A robot's leg tube ends in a universal joint, and this fitting connects the two. Take the top face of the joint's hub as zero, with up positive.

- The hub is 9 mm across with a 4 mm bore. From -5.7 mm down, the bore opens into the joint's moving parts, so nothing may reach that far.
- An M3 set screw enters the hub's side at -2.7 mm. Screwed home, its tip stands 1.5 mm from the axis.
- The tube is 9 mm outside and 7 mm inside, and its end must stand at 1 mm.
- The leg pulls with up to 130 N, and its drive twists it with up to 0.12 N m. Neither should rest on friction alone.
- The joint must come off the leg with a hexagon key; the tube may stay on for good.
- It is used indoors. The yearly number is 180.

Only 5.7 mm of the hub's bore can be used, so the spigot is 5.4 mm long. At 3.97 mm it slides into the 4 mm bore.

A notch 3.2 mm wide lies under the set screw, with its flat floor 1.5 mm from the axis. The floor stops the fitting turning. The notch's flanks catch the screw if the leg pulls, so the joint doesn't hang on friction alone. The notch is only about 0.5 mm deep and the screw's tip is bevelled, so the hold at 130 N needs a pull test.

A flange 9 mm across and 1 mm thick parts hub and tube and sets the length. Above it a plug, 6.8 mm across and 15 mm long, is bonded into the tube. Its 320 mm² carry the pull at 0.4 MPa.

Free-cutting steel stands up to the set screw's tip better than aluminium and turns quickly. The notch is the only milled feature.

CAD program (build123d, mm):

```python
"""Tube end. Its flange lies on z = 0, on the upper yoke."""

from build123d import *

LEAD_IN = 0.3
TUBE_D = 9
TUBE_WALL = 1
PLUG_L, GLUE_GAP, END_FLANGE = 15, 0.2, 1
YOKE_D = 9
YOKE_L = 12
YOKE_BORE = 4
YOKE_SCREW = 9.3
SPIGOT_L, NOTCH_W, NOTCH_DEEP, SPIGOT_PLAY = 5.4, 3.2, 0.5, 0.03


def turn_profile(points):
    """The half section (radius, z) of a round piece, to be revolved about z."""
    with BuildSketch(Plane.XZ) as section:
        Polygon(*points, align=None)
    return section.sketch


PLUG_D = TUBE_D - 2 * TUBE_WALL - GLUE_GAP
SPIGOT_D = YOKE_BORE - SPIGOT_PLAY
SPIGOT = [(0, -SPIGOT_L), (SPIGOT_D / 2 - LEAD_IN, -SPIGOT_L), (SPIGOT_D / 2, LEAD_IN - SPIGOT_L), (SPIGOT_D / 2, 0), (YOKE_D / 2, 0)]
NOTCH_AT = (YOKE_BORE - NOTCH_DEEP, 0, YOKE_SCREW - YOKE_L)

tip = END_FLANGE + PLUG_L
with BuildPart() as end:
    revolve(turn_profile([*SPIGOT, (YOKE_D / 2, END_FLANGE), (PLUG_D / 2, END_FLANGE), (PLUG_D / 2, tip - 0.5), (PLUG_D / 2 - 0.5, tip), (0, tip)]), Axis.Z)
    with Locations(NOTCH_AT):
        Box(YOKE_BORE, YOKE_BORE, NOTCH_W, mode=Mode.SUBTRACT)  # seats the set screw; its flanks carry the leg's pull

result = end.part
```
